In a prize crane's grabber, a cam presses a plastic guide block down by 18 mm, and the block opens two sprung arms. Two of these parts, one on each side of the block, carry the push out to the arms. Heights are from the block's cam face, widths from its middle.
- The block has a shelf 47 mm wide, underside at −3 mm, that presses on the part.
- Two pegs, 3.58 to 3.65 mm in diameter, stand at ±21.5 mm, height −9 mm. They alone retain the part.
- Each arm has a 4 mm steel pin, whose top lies at −15 mm. The pins slide between 31.5 and 33.3 mm from the middle as the arms swing.
- Each pin pushes up with 45 N at most, shared by the two parts.
- Between the block's side and a fixed wall there are 3.5 mm.
- Greased, indoors; 16,000 a year.

Each end of this part takes half of 45 N, about 23 N, at 33.3 mm from the middle. The room sideways is only 3.5 mm, so the strength has to come from height: a flat steel plate on edge.

It is blanked from 1.2 mm sheet and zinc plated. At 12 mm high, the stress in the middle is 23 × 33.3 / (1.2 × 12² / 6) = 27 MPa, which is very little for mild steel.

The upper edge lies at −3 mm, right under the shelf, so the push goes from edge to edge and the pegs only hold the plate in place. Their holes are 3.5 mm, so even the smallest peg is a press fit. The lower edge is straight at −15 mm, and the pins can slide along it. The plate reaches 36 mm out, and its lower corners are rounded by 1 mm, so the straight edge ends at 35 mm, 1.7 mm past the pins' furthest line of contact. The upper corners slope away, since the bending fades toward the ends.

The model, in OpenSCAD:

```openscad
// Push plate. One on each side of the push guide; its ends bear on both tail pins.

$fn = 96;

FRAME_T = 1.2;
PUSH_DROP = 15;
PUSH_WALL = 3;
WING_REACH = 36;
PUSH_HALF = 23.5;
PEG_D = 3.5;
PEGS = [[-21.5, -9], [21.5, -9]];

eps = 0.01;
ARC_STEPS = 24;

function unit(v) = v / norm(v);
function xy(c) = [c[0], c[1]];

// The arc that rounds convex corner b, between its neighbours a and c.
function arc(a, b, c, radius) =
    let (
        u = unit(a - b),
        v = unit(c - b),
        inner = acos(u * v),
        centre = b + unit(u + v) * radius / sin(inner / 2),
        start = atan2(-u[1], -u[0]) - 90
    )
    [for (i = [0 : ARC_STEPS])
        let (angle = start + (180 - inner) * i / ARC_STEPS)
        centre + radius * [cos(angle), sin(angle)]];

// A convex polygon, counterclockwise; the third number rounds each corner.
module outline(corners) {
    n = len(corners);
    polygon([
        for (i = [0 : n - 1])
            each arc(xy(corners[(i + n - 1) % n]), xy(corners[i]),
                     xy(corners[(i + 1) % n]), corners[i][2])
    ]);
}

module symmetric(half) {
    outline(concat(
        half,
        [for (i = [len(half) - 1 : -1 : 0]) [-half[i][0], half[i][1], half[i][2]]]
    ));
}

module holes(diameter, places) {
    for (place = places)
        translate(place) circle(d = diameter);
}

difference() {
    linear_extrude(FRAME_T)
        symmetric([
            [WING_REACH, -PUSH_DROP, 1],
            [WING_REACH, -8, 2],
            [PUSH_HALF + 3, -PUSH_WALL, 2]
        ]);
    translate([0, 0, -eps])
        linear_extrude(FRAME_T + 2 * eps)
            holes(PEG_D, PEGS);
}
```
